Each lift chain of a forklift mast turns over a sheave that hangs on one side of a 20 mm steel plate with a 35.2 mm hole. Design the pin between them.

Distances are from the face of the plate on the sheave's side. Two 6207 bearings (35 x 72 x 17 mm) lie side by side in the sheave, from 14 to 48. The sheave has a lip with a 64 mm bore from 11 to 14, which must turn freely, and the sheave itself ends at 79. The chain's two strands pull the same way at 30, with 23.4 kN together at the relief valve's limit.

The sheave turns at about 9 rpm, only while lifting or lowering. It must come off for new bearings while the pin stays in place. 400 a year.

A stepped pin turned from S355 bar, 74 mm long, is welded into the plate by a 34.9 mm spigot as long as the plate is thick. S355 is chosen because it welds readily.

The worst section is at the plate's face: 23.4 kN x 30 mm / 4,170 mm³ = 168 MPa, about half of yield. That is why the spigot is only 0.1 mm thinner than the bearing seat.

A 44 mm collar, 14 long, sets the bearings' distance from the plate. It touches only the inner ring and stands clear inside the sheave's 64 mm lip. The 35 mm seat carries both bearings, and a circlip groove, 33 mm in diameter and 1.6 wide, begins where they end. With the clip off, the sheave slides away with its bearings. The seat runs 6 mm past the groove's start and ends in a chamfer, still inside the sheave.

The model, in build123d:

```python
"""Sheave pin."""

import functools
from build123d import *

PIN_GROOVE_W = 1.6
PIN_GROOVE = 33
MAST_Y = 365
RAIL_D = 60
INNER_Y = MAST_Y - RAIL_D - 3
SHEAVE_Y = 211
SHEAVE_BEARING, SHEAVE_LIP, PIN_D = (35, 72, 17), (64, 3), 35  # bearing 6207 C3
HANGER_T = 20
HANGER_Y = INNER_Y - RAIL_D - HANGER_T
SHEAVE_COLLAR = (44, HANGER_Y - SHEAVE_Y + SHEAVE_LIP[1])


def turned(profile, plane=Plane.XY, mode=Mode.ADD):
    """Revolves (diameter, height) points about the plane's normal."""
    section = Face(Wire.make_polygon([plane.from_local_coords((d / 2, 0, z)) for d, z in profile]))
    revolve(section, Axis(plane.origin, plane.z_dir), mode=mode)


def groove(inner, outer, start, width):
    turned([(inner, start), (outer, start), (outer, start + width), (inner, start + width)], mode=Mode.SUBTRACT)


SHEAVE_CLIP_Z = SHEAVE_COLLAR[1] + 2 * SHEAVE_BEARING[2]
SHEAVE_PIN_SEAT = [(PIN_D - 2, SHEAVE_CLIP_Z + 6), (PIN_D, SHEAVE_CLIP_Z + 5), (PIN_D, SHEAVE_COLLAR[1]), SHEAVE_COLLAR]
SHEAVE_PIN_SPIGOT = [(PIN_D - 2, -HANGER_T), (PIN_D - 0.1, 1 - HANGER_T), (PIN_D - 0.1, 0), (SHEAVE_COLLAR[0], 0)]


@functools.cache
def make_sheave_pin():
    with BuildPart() as piece:
        turned([(0, -HANGER_T), *SHEAVE_PIN_SPIGOT, *SHEAVE_PIN_SEAT[::-1], (0, SHEAVE_PIN_SEAT[0][1])])
        groove(PIN_GROOVE, PIN_D + 1, SHEAVE_CLIP_Z, PIN_GROOVE_W)
    return piece.part


result = make_sheave_pin()
```
